A hot barrel tube runs inside a cooler perforated guard. One ring at each end keeps the two concentric; both ends should use the same piece. Lengths run forward from the ring's rear face.

- Tube: 55 mm in diameter. It is fixed at the rear, and slides through the front ring as it grows. It gets up to 400 K hotter than the ring.
- Guard: 74.4 mm inside, starting at or before 4 mm. Three M4 × 8 screws at 0, 120 and 240° pass its 0.8 mm wall, 10 mm ahead of the rear face.
- At the front only, an outlet sleeve of 58 mm diameter and 1 mm wall starts at 4 mm and is carried by the ring. A knock of 150 N may hit it 137 mm further on.
- At the rear, the ring stands on a stainless bulkhead.
- 240 a year.

The bore is set by heat. A 55 mm tube that gets 400 K hotter than the ring grows 55 × 17e-6 × 400 = 0.37 mm, so the bore is 55.5 mm and the tube stays free to slide.

That bore is only 4 mm long. Ahead of it a 58.6 mm socket, 12 mm deep, takes the outlet sleeve against a step. The sleeve is welded in, and a knock at its end puts about 8 MPa into its wall. At the rear the socket stays empty, which costs nothing and saves a second design.

Outside, the ring is 73.8 mm, so the rolled guard slips over it with 0.6 mm of play. The wall round the socket is 7.6 mm thick, enough for an M4 × 8 screw to end before it touches the sleeve.

Stainless 304 welds to the bulkhead. The ring is turned from bar. At the rear, its three threads are tapped after welding so that they stay true. At the front they are tapped right through before the sleeve goes in, because the sleeve lies only 0.3 mm behind the wall and would stop the tap.

The part in CadQuery (millimetres):

```python
"""Guard ring."""

import cadquery as cq

LEAD = 0.5  # lead-in chamfer
GUARD_D = 76
GUARD_T = 0.8
TUBE_D = 55
SLEEVE_D = 58
SHELL_PLAY = 0.6  # of a rolled shell on its seat, across
TAB_ANGLES = (0, 120, 240)
GUARD_RING_L, GUARD_RING_STEP, RING_SCREW = 16, 4, 6

GUARD_RING_D = GUARD_D - 2 * GUARD_T - SHELL_PLAY


def make_guard_ring():
    """The rear one is welded on; the hot tube slides in the front one."""
    bore, socket = TUBE_D / 2 + 0.25, (SLEEVE_D + SHELL_PLAY) / 2
    ring = (
        cq.Workplane("XY")
        .circle(GUARD_RING_D / 2)
        .circle(bore)
        .extrude(GUARD_RING_L)
        .faces(">Z")
        .workplane()
        .circle(socket)
        .cutBlind(GUARD_RING_STEP - GUARD_RING_L)
    )
    ring = ring.faces(">Z").edges().chamfer(LEAD)
    ring = ring.faces("<Z").edges(cq.selectors.RadiusNthSelector(-1)).chamfer(LEAD)

    screw = (
        cq.Workplane("YZ", origin=(GUARD_RING_D / 2, 0, GUARD_RING_L - RING_SCREW))
        .circle(4 / 2)  # M4
        .extrude(-9)
    )
    for angle in TAB_ANGLES:
        ring = ring.cut(screw.rotate((0, 0, 0), (0, 0, 1), angle))
    return ring


result = make_guard_ring()
```
